Both front castors of a driverless vehicle hang on one cross beam, which rocks on a pin along the vehicle's centre line. Design the piece that holds this pin to the floor. The datum is the centre of its milled seat on the floor.

- Pin: 20 mm, ground, axis 35 mm above the seat. It has a 25 mm head, and a retaining ring 114 mm from that head. It must not turn, and must come out forwards.
- The beam's hub with its bushes is 72 mm long and needs about 1 mm of end play. The beam itself reaches 27 mm below the pin's axis and rocks ±2°.
- Space above the seat: 60 mm.
- The floor under the seat is 5 mm steel, reached from below only. The place must repeat after removal.
- Load: up to 4.2 kN, pulling upward off the floor.
- Made 200 times a year, for dry indoor use.

The castors push the pin up, so this piece hangs on its fasteners. Two ears hold the pin at both ends and spare it from bending as a cantilever. They are 20 mm thick and 73 mm apart, which gives the hub its 1 mm of play. Over both ears the piece measures 113 mm, 1 mm less than the pin allows.

It is milled on its side from 6061 aluminium. Both ears are then reamed in one pass, so that the bores line up. Four M8 threads, two under each ear, take 4.2 / 4 = 1.05 kN each. They are 17 mm deep because aluminium threads need length. Two 5 mm dowels fix the place.

The sole between the ears is only 6 mm thick, as the beam passes 8 mm above the seat and dips 0.8 mm at the sole's edge. An M5 set screw from the top of one ear stops the pin from turning.

CAD program (build123d, mm):

```python
"""Pivot fork."""

import math
from collections import namedtuple
from build123d import *

UP = (0, 0, 1)
DOWN = (0, 0, -1)
BACK = (0, 1, 0)
SIDES = (1, -1)
Holes = namedtuple("Holes", "kind d spots way depth blind pitch point", defaults=(False, None, 140))  # kind: drill, ream, tap or sink


def tan(angle):
    return math.tan(math.radians(angle))


def grid(xs, ys, z=0):
    return [(x, y, z) for x in xs for y in ys]


def facing(point, way):
    """A place whose z axis points this way."""
    return Plane(point, z_dir=way).location


PITCH = {3: 0.5, 4: 0.7, 5: 0.8, 6: 1, 8: 1.25, 10: 1.5, 12: 1.75}
CLEAR = {3: 3.4, 4: 4.5, 5: 5.5, 6: 6.6, 8: 9, 10: 11, 12: 13}
SUNK_HEAD = 2.24
LEAD_IN, PRESS = 0.5, 0.02  # chamfer of a seat; interference of a pressed ring or dowel
CLEARANCE, FLOOR_T = 20, 6
BASE = CLEARANCE + FLOOR_T
PAD_DEEP = 1
SEATED = BASE - PAD_DEEP
DOWEL_D = 5
DOWEL_L = 20
PIVOT_Z = 60
PIVOT_D = 20
PIVOT_BUSH = (20, 23, 21.5, 30)
BOGIE_T, WEB_X, BEAM_OUT = 15, 105, 218
PIVOT_PLAY = 0.5
PIVOT_BLOCK = (BEAM_OUT - WEB_X - 2 * BOGIE_T - (PIVOT_BUSH[1] - PIVOT_D) - 2 * PIVOT_PLAY, 44, PIVOT_Z + 22 - SEATED)
PIVOT_FOOT_PAIR = (-14, 14)
PIVOT_EAR_T = 20
PIVOT_SOLE_T = 6
PORTAL_R = 8.5
PIVOT_L = BEAM_OUT - WEB_X
FORK_FEET, FORK_DOWELS = (grid(xs, [s * (PIVOT_L - PIVOT_EAR_T) / 2 for s in SIDES]) for xs in (PIVOT_FOOT_PAIR, (0,)))


def half_section(points):
    """The half section of a round piece, from (radius, z) points."""
    with BuildSketch(Plane.XZ) as section:
        with BuildLine():
            Polyline(*points, close=True)
        make_face()
    return section.sketch


def rounded(points, plane=Plane.XY):
    """A closed outline from (x, y) or (x, y, corner radius) points."""
    with BuildSketch(plane) as outline:
        with BuildLine():
            Polyline(*[p[:2] for p in points], close=True)
        make_face()
        for p in points:
            if len(p) > 2:
                fillet(outline.vertices().sort_by_distance((p[0], p[1], 0))[0], p[2])
    return outline.sketch


def core(holes):
    """The drill that makes these holes."""
    return round(holes.d - (holes.pitch or PITCH[holes.d]), 1) if holes.kind == "tap" else CLEAR[holes.d] if holes.kind == "sink" else holes.d


def drilled_depth(holes):
    """A blind thread is drilled three pitches deeper."""
    return holes.depth + 3 * PITCH[holes.d] if holes.kind == "tap" and holes.blind else holes.depth


def drilled(h):
    """The half section of one of a table's holes."""
    r, deep = core(h) / 2, drilled_depth(h)
    mouth = {"tap": [(h.d / 2, 0), (h.d / 2, h.depth), (r, h.depth)], "sink": [(SUNK_HEAD * h.d / 2, 0), (r, SUNK_HEAD * h.d / 2 - r)]}.get(h.kind, [(r, 0)])
    wall = mouth[:2] if h.kind == "tap" and not h.blind else [*mouth, (r, deep)]
    return [(0, 0), *wall, (0, deep + (r / tan(h.point / 2) if h.blind else 0))]


def drill(*tables):
    """Cuts each table's holes into the piece being built."""
    for h in tables:
        with Locations(*[facing(p, h.way) for p in h.spots]):
            add(turned(drilled(h)), mode=Mode.SUBTRACT)


def turned(profile):
    with BuildPart() as piece:
        revolve(half_section(profile), Axis.Z)
    return piece.part


def seat(d, z, depth, at=(0, 0)):
    """Cuts a bore from the face at z, with a lead-in; a negative depth goes down."""
    way = math.copysign(1, depth)
    with Locations((at[0], at[1], z)):
        add(turned([(0, 0), (d / 2 + LEAD_IN, 0), (d / 2, way * LEAD_IN), (d / 2, depth), (0, depth)]), mode=Mode.SUBTRACT)


def feet(screws, dowels, way=UP):
    """The holes of a piece that stands on a milled seat of the floor."""
    return Holes("tap", 8, screws, way, 17, True), Holes("ream", DOWEL_D - PRESS, dowels, way, DOWEL_L - FLOOR_T + PAD_DEEP + 1, True)


PIVOT_BORE_Z = PIVOT_Z - SEATED
FORK_GAP = PIVOT_L - 2 * PIVOT_EAR_T
FORK_HALF = [(PIVOT_L / 2, 0), (PIVOT_L / 2, PIVOT_BLOCK[2]), (FORK_GAP / 2, PIVOT_BLOCK[2]), (FORK_GAP / 2, PIVOT_SOLE_T, PORTAL_R)]
FORK_BORE = Holes("ream", PIVOT_D, [(0, -PIVOT_L / 2, PIVOT_BORE_Z)], BACK, PIVOT_L)
FORK_SET_TAP = Holes("tap", 5, [(0, (PIVOT_L - PIVOT_EAR_T) / 2, PIVOT_BLOCK[2])], DOWN, PIVOT_BLOCK[2] - PIVOT_BORE_Z - 8)
FORK_FOOT_HOLES = feet(FORK_FEET, FORK_DOWELS)


def both_halves(half):
    """A symmetric outline, from the points of its right half."""
    return [*half, *[(-x, *rest) for x, *rest in half[::-1]]]


with BuildPart() as fork:
    extrude(rounded(both_halves(FORK_HALF), Plane.YZ), PIVOT_BLOCK[1] / 2, both=True)
    with Locations(facing(FORK_BORE.spots[0], FORK_BORE.way)):
        seat(PIVOT_D, 0, PIVOT_L)
    drill(FORK_SET_TAP, *FORK_FOOT_HOLES)

result = fork.part
```
